This part joins a sliding saddle to its toothed drive belt, and passes on up to 125 N either way without play. Heights count from the deck, and sideways distances from the drive's centreline.

- **Belt:** 15 mm wide, at heights 2 to 17. Its back is 1.3 thick, with the outer face 10.47 from the centreline and the teeth inward.
- **Toothed jaw:** 19 long, up to height 25. It presses the belt outward from inside the loop, and has M3 threads at height 21, 5 either side of its middle.
- **Saddle:** the jaw's middle is 19.5 behind its flat end face. That face has M3 threads 19 and 26 from the centreline, at height 19.5.
- **Cover:** a fixed one passes above, at 27.5.

The belt is endless and already on its pulleys when the saddle arrives. We build 600 a year.

Play would come from a belt that can creep between its jaws, so the anchor sets the squeeze by its own shape. Above the belt, from height 18, a heel stands 1.1 mm proud of the face behind the belt. The toothed jaw closes on this heel, and the 1.3 mm back is pressed to 1.1, about 15 %. The fitter cannot crush it by overtightening.

The part is milled from 6061-T6. The jaw wall is 3.5 mm thick behind the belt and 4.6 at the heel, where two countersunk M3 screws pull the toothed jaw in. They go in from outside the loop, so the endless belt stays on its pulleys.

A 7 mm ear reaches out to 30 mm and bolts to the saddle's end with two M3 screws. It starts 3 mm beyond the jaw's end, which keeps it clear of the countersunk heads and their key. The top is at 25, so 2.5 mm remains under the cover.

The part in OpenSCAD (millimetres):

```openscad
// Y belt anchor.

$fn = 96;
eps = 0.01;

THREAD = 3;
CLEAR = 3.4;  // ISO 273
SUNK_HEAD = 2.24;  // ISO 10642, times the thread
PULLEY_D = 18.34;
BELT = [2, 17];
BELT_T = 1.3;
BELT_IN = PULLEY_D / 2;
BELT_OUT = PULLEY_D / 2 + BELT_T;
GRIP_FACE = BELT_IN + 0.2;  // squeezes the back of the belt by 15 %, so its teeth have no play
GRIP_L = 19;
ANCHOR_BACK = 14;
ANCHOR_HEEL = 18;
GRIP_TOP = 25;  // top of the toothed jaw
GRIP_SCREWS = [for (x = [-5, 5]) [x, GRIP_TOP - 4]];  // x, z
EAR_L = 7;
EAR_GAP = 3;
EAR_REACH = 30;
EAR_BOTTOM = 14;
EAR_SCREWS = [for (y = [-3.5, 3.5]) [22.5 + y, 19.5]];  // y, z

ear = -GRIP_L / 2 - EAR_GAP - EAR_L;  // outer end of the ear

module anchor_jaw() {
    translate([ear, 0, 0])
        rotate([90, 0, 90])
            linear_extrude(GRIP_L + EAR_GAP + EAR_L)
                polygon([
                    [GRIP_FACE, ANCHOR_HEEL],
                    [BELT_OUT, ANCHOR_HEEL],
                    [BELT_OUT, BELT[0]],
                    [ANCHOR_BACK, BELT[0]],
                    [ANCHOR_BACK, GRIP_TOP],
                    [GRIP_FACE, GRIP_TOP]
                ]);
}

// A 90 degree countersunk hole, down from z = 0.
module countersink(depth) {
    r = CLEAR / 2;
    head = SUNK_HEAD * THREAD / 2;
    translate([0, 0, -depth])
        cylinder(r = r, h = depth + eps);
    translate([0, 0, r - head])
        cylinder(r1 = r, r2 = head + eps, h = head - r + eps);
}

difference() {
    union() {
        anchor_jaw();
        translate([ear, ANCHOR_BACK - 1, EAR_BOTTOM])
            cube([EAR_L, EAR_REACH - ANCHOR_BACK + 1, GRIP_TOP - EAR_BOTTOM]);
    }

    for (s = GRIP_SCREWS)
        translate([s[0], ANCHOR_BACK, s[1]])
            rotate([-90, 0, 0])
                countersink(6);

    for (s = EAR_SCREWS)
        translate([ear - eps, s[0], s[1]])
            rotate([0, 90, 0])
                cylinder(d = CLEAR, h = EAR_L + 2 * eps);
}
```
